A small crawling robot for the colon drives each lower tread through a worm. This wheel takes the motion from the worm to the tread's pulley.

- Worm: right-hand, four starts, normal module 0.4, lead angle 31°, pressure angle 20°, pitch diameter 3.11 mm. Its axis is square to the wheel's and 4.12 mm from it.
- The wheel turns once for 2.75 turns of the worm.
- Pulley hub: a hexagon 2.53 mm across flats and 2.15 mm long, on the wheel's axis. The wheel goes on from the end and must not slip. The hub can float 0.1 mm either way along its axis.
- Torque: 17 mNm if the tread jams.
- Room: a pocket with 3.1 mm round the axis.
- It runs wet, without grease, against steel.
- 20 are needed a year.

Four starts and a ratio of 2.75 give 11 teeth. At a 31° helix the pitch diameter is 11 x 0.4 / cos 31° = 5.13 mm, which fits the centre distance, and the tips reach 5.93 mm.

Acetal runs on wet steel without grease. I hob the teeth as a plain helical gear, not hollowed to the worm, so the float along the axis doesn't disturb the mesh. The backlash allowance is 0.1 mm.

A jam puts 17 / 2.57 = 6.6 N on a tooth. Over the 2 mm face that is about 28 MPa at the root, which acetal bears for a short time.

The hole is a hexagon of 2.50 mm, so it presses on the hub by 0.03 mm and carries the torque by shape. At its corners 0.6 mm of material remains under the teeth. A small cone on one face leads it onto the hub.

The part in build123d (millimetres):

```python
"""Right-hand wheel."""

from math import acos, atan2, cos, degrees, pi, radians, sin, tan
from build123d import *

EDGE = 0.15
WORM_MODULE = 0.4
WHEEL_TEETH = 11
LEAD_ANGLE = 31
PRESSURE_ANGLE = 20
WHEEL_PITCH_R = WHEEL_TEETH * WORM_MODULE / cos(radians(LEAD_ANGLE)) / 2
WHEEL_W = 2
WHEEL_BACKLASH = 0.1
HEX_AF = 2.5
FOOT = (Align.CENTER, Align.CENTER, Align.MIN)


def polar(r, angle):
    return r * cos(angle), r * sin(angle)


def gear_outline(module, teeth, backlash, helix=0, first=0):
    """Involute teeth, one of them centred at the angle first."""
    pitch_r = module * teeth / cos(radians(helix)) / 2
    pressure = atan2(tan(radians(PRESSURE_ANGLE)), cos(radians(helix)))
    base_r, root_r, tip_r = pitch_r * cos(pressure), pitch_r - 1.25 * module, pitch_r + module

    def half(r):
        slope = acos(min(base_r / r, 1))
        return pi / teeth / 2 - backlash / pitch_r / 2 + tan(pressure) - pressure - tan(slope) + slope

    with BuildSketch() as gear:
        with BuildLine():
            for k in range(teeth):
                middle = radians(first) + 2 * pi * k / teeth
                for way in (-1, 1):
                    flank = lambda r: polar(r, middle + way * half(r))
                    Line(flank(root_r), flank(base_r))
                    ThreePointArc(flank(base_r), flank((base_r + tip_r) / 2), flank(tip_r))
                ThreePointArc(*[polar(tip_r, middle + way * half(tip_r)) for way in (-1, 0, 1)])
                ThreePointArc(*[polar(root_r, middle + turn) for turn in (half(root_r), pi / teeth, 2 * pi / teeth - half(root_r))])
        make_face()
    return gear.sketch


def hexagon_hole(width):
    """With a lead-in on the side that goes onto the hub first."""
    with BuildPart() as hole:
        with BuildSketch():
            RegularPolygon(HEX_AF / 2, 6, major_radius=False)
        extrude(amount=width)
        Cone(HEX_AF / 2 + EDGE, HEX_AF / 2 - EDGE, 2 * EDGE, align=FOOT)
    return hole.part


hand = 1

twist = hand * degrees(WHEEL_W * tan(radians(LEAD_ANGLE)) / WHEEL_PITCH_R)
teeth, hole = gear_outline(WORM_MODULE, WHEEL_TEETH, WHEEL_BACKLASH, LEAD_ANGLE, first=-90 - twist / 2), hexagon_hole(WHEEL_W)
with BuildPart() as part:
    add(Solid.extrude_linear_with_rotation(teeth.face(), (0, 0, 0), (0, 0, WHEEL_W), twist))
    add(hole, mode=Mode.SUBTRACT)

result = part.part
```
